- Holds a tilt servo under a drone's camera plate and forms the camera's second pivot.
- Datum: tilt axis along x, z up, origin midway between the camera's ears.
- Servo: 12.2 mm along x, 8 mm wide, from z = −4.1 to 15.1. A 6.4 mm collar and the output point to +x on the axis. It drops in from above.
- Plate: two seats at z = 13.7 with M2 threads at x = ±13, between ribs 14.6 mm apart.
- Camera: ears start at x = ±7.7. The left one holds a bush of 4 mm bore, from x = −7.5 to −11.5.
- The camera's back swings round the axis at 8.3 mm radius at the nearest.
- Loads: 18 g camera in a 20 g shock, 3.5 N; servo stall 0.06 N·m.
- Production: 20,000 a year.

There are 15 mm between the bush and the other ear, and the servo takes 12.2 of them, so the bracket is a thin-walled pocket around it. I mould it in polycarbonate, which stays tough at about 1.1 mm, the wall at the servo's ends.

The lug is 14.6 mm wide and ends below in a 7 mm radius about the axis. The camera's back thus passes about 1.3 mm clear at any tilt. The pocket is 0.1 mm larger than the servo and opens upward, with a slot on the right that lets the collar slide down to the axis.

On the left a 3.85 mm stub, moulded on, runs in the bush to x = −11. Half the shock, 1.8 N at about 2.2 mm, bends it at under 1 MPa.

A flange 33 mm long and 1.5 mm thick meets the plate's seats, with 2.2 mm holes for the screws. The flanks have 0.6° of draft.

CAD program (CadQuery, mm):

```python
"""Camera bracket."""

import math
import cadquery as cq

PIVOT_Z = 58
LEAD_IN = 0.3
PLATE_Z = 74.7
INSERT_X = 13
INSERT_L = 3
LUG_W, LUG_R, LUG_DRAFT = 14.6, 7, 0.6
FLANGE_W, FLANGE_T, STUB_D = 33, 1.5, 3.85
SERVO_H, SERVO_W, SERVO_NOSE, SERVO_CORNER, SERVO_PLAY = 12.2, 8, 4.1, 2.5, 0.1
SERVO_COLLAR = 6.4
OUTPUT_TO = 9.2
FLANGE_TOP = PLATE_Z - INSERT_L - PIVOT_Z
EAR_OUT = 11.1


def tan(degrees):
    return math.tan(math.radians(degrees))


def bracket_pocket(top=FLANGE_TOP):
    """The servo's room in the lug, with the slot for its collar."""
    w = (SERVO_W + SERVO_PLAY) / 2
    h, lean = (SERVO_H + SERVO_PLAY) / 2, (top + SERVO_NOSE) * tan(LUG_DRAFT)
    r = SERVO_COLLAR / 2 + SERVO_PLAY / 2
    r_top = r + top * tan(LUG_DRAFT)
    room = (
        cq.Workplane("YZ")
        .polyline([(-w, -SERVO_NOSE), (w, -SERVO_NOSE), (w + lean, top), (-w - lean, top)])
        .close()
        .extrude(LUG_W, both=True)
        .edges("|X and <Z")
        .fillet(SERVO_CORNER)
    )
    ends = (
        cq.Workplane("XZ")
        .polyline([(-h, -SERVO_NOSE), (h, -SERVO_NOSE), (h + lean, top), (-h - lean, top)])
        .close()
        .extrude(LUG_R, both=True)
    )
    collar = (
        cq.Workplane("YZ")
        .moveTo(-r, 0)
        .threePointArc((0, -r), (r, 0))
        .lineTo(r_top, top)
        .lineTo(-r_top, top)
        .close()
        .extrude(OUTPUT_TO + 0.3)
    )
    return room.intersect(ends).union(collar)


w, lean, under = LUG_W / 2, tan(LUG_DRAFT), FLANGE_TOP - FLANGE_T
side = [(w - LUG_R * lean, -LUG_R), (w + under * lean, under), (FLANGE_W / 2, under), (FLANGE_W / 2, FLANGE_TOP)]
front = (
    cq.Workplane("XZ")
    .polyline(side + [(-x, z) for x, z in side[::-1]])
    .close()
    .extrude(2 * LUG_R, both=True)
)
stub = (
    cq.Workplane("YZ")
    .circle(STUB_D / 2)
    .extrude(-EAR_OUT + 0.1)
    .faces("<X")
    .chamfer(LEAD_IN)
)
bracket = (
    cq.Workplane("YZ")
    .moveTo(-LUG_R, 0)
    .threePointArc((0, -LUG_R), (LUG_R, 0))
    .lineTo(LUG_R + FLANGE_TOP * lean, FLANGE_TOP)
    .lineTo(-LUG_R - FLANGE_TOP * lean, FLANGE_TOP)
    .close()
    .extrude(FLANGE_W / 2, both=True)
    .intersect(front)
    .union(stub)
    .cut(bracket_pocket())
    .copyWorkplane(cq.Workplane("XY", origin=(0, 0, FLANGE_TOP)))
    .pushPoints([(INSERT_X, 0), (-INSERT_X, 0)])
    .hole(2 * 1.1, FLANGE_T)
)

result = bracket
```
